What keeps the battery of a rescue buoy in place when the buoy is thrown into the sea? That is this part's job. The battery weighs 2.1 kg and stands upright in a well. On landing it may push upward with 10 g, about 206 N.

Measured from the middle of the battery's top:
- two pegs, 6 mm thick and 4.4 mm high, stand 60 mm apart;
- on the same line, two M5 threads in the well are 143 mm apart, in posts that end 1.5 mm above the battery's top, for hand-turned screws with 20 mm heads;
- a soft pad, 84 × 32 mm and 1.5 mm thick when squeezed, lies between battery and part;
- the ribs under the shut hatch cover end 5.2 mm above the battery's top.

The part is lifted out at every battery exchange through a round opening of 170 mm, often with wet hands and salt water about. Yearly need: 1,000.

This is a beam between two screws, loaded in the middle through an 84 mm pad. Half of 206 N at each screw gives 103 × (71.5 − 21) = 5,200 N mm at mid-span. A strip 36 mm wide and 3 mm thick has a section modulus of 54 mm³, so it sees 96 MPa, about half of what 5052-H32 bears before it yields.

It's strong enough, but it needs more room to bow than the ribs leave at 5.2 mm. Its middle rises by 206 × (8 × 143³ − 4 × 143 × 84² + 84³) / (384 × 70,000 × 81) = 1.9 mm, and the hatch cover's ribs leave it only 5.2 − 1.5 − 3 = 0.7 mm. Without more, a hard landing drives it against the cover that keeps the water out. A thicker plate fills the very room that it needs: at 3.5 mm it still rises by 1.2 mm, with 0.2 mm left above it. So I keep to 3 mm, and ask the hatch cover's designer to cut the ribs back by 2 mm where they cross the plate. That gives it 2.7 mm, 0.8 mm more than it rises.

That alloy also stands salt water well, and I anodise it all over. The shape is flat, so a laser cuts it complete.

The length is 164 mm. It passes the 170 mm opening and still lies under the whole of both screw heads. The ends are full half-rounds, without corners for wet hands. Screw holes are 5.3 mm. The peg holes are 6.4 mm, and the pegs reach through the pad into them, so the battery's top can't shift sideways.

The part in build123d (millimetres):

```python
"""Pressure plate. Its underside lies on z = 0, 1.5 mm above the battery's top; pegs and screws stand along X."""

from math import cos, radians, sin
from build123d import *

CLAMP_PITCH = 143
CLAMP_SIZE = (164, 36)
CLAMP_THICK = 3
PEG, PEG_PITCH = (6, 4.4), 60  # two pegs hold the battery's top in the pressure plate


def oval(size, grow=0.0, at=(0, 0), turn=0):
    with BuildSketch() as outline, Locations(at):
        SlotOverall(size[0] + 2 * grow, size[1] + 2 * grow, rotation=turn)
    return outline.sketch


def discs(d, places=((0, 0),)):
    with BuildSketch() as outline, Locations(*places):
        Circle(d / 2)
    return outline.sketch


def circle_of(r, count, start=0):
    return [(r * cos(radians(start + 360 * k / count)), r * sin(radians(start + 360 * k / count))) for k in range(count)]


def flat_piece(outline, thickness, *holes):
    with BuildPart() as piece:
        with BuildSketch():
            add(outline)
            for hole in holes:
                add(hole, mode=Mode.SUBTRACT)
        extrude(amount=thickness)
    return piece.part


result = flat_piece(oval(CLAMP_SIZE), CLAMP_THICK, discs(5.3, circle_of(CLAMP_PITCH / 2, 2)), discs(PEG[0] + 0.4, circle_of(PEG_PITCH / 2, 2)))
```
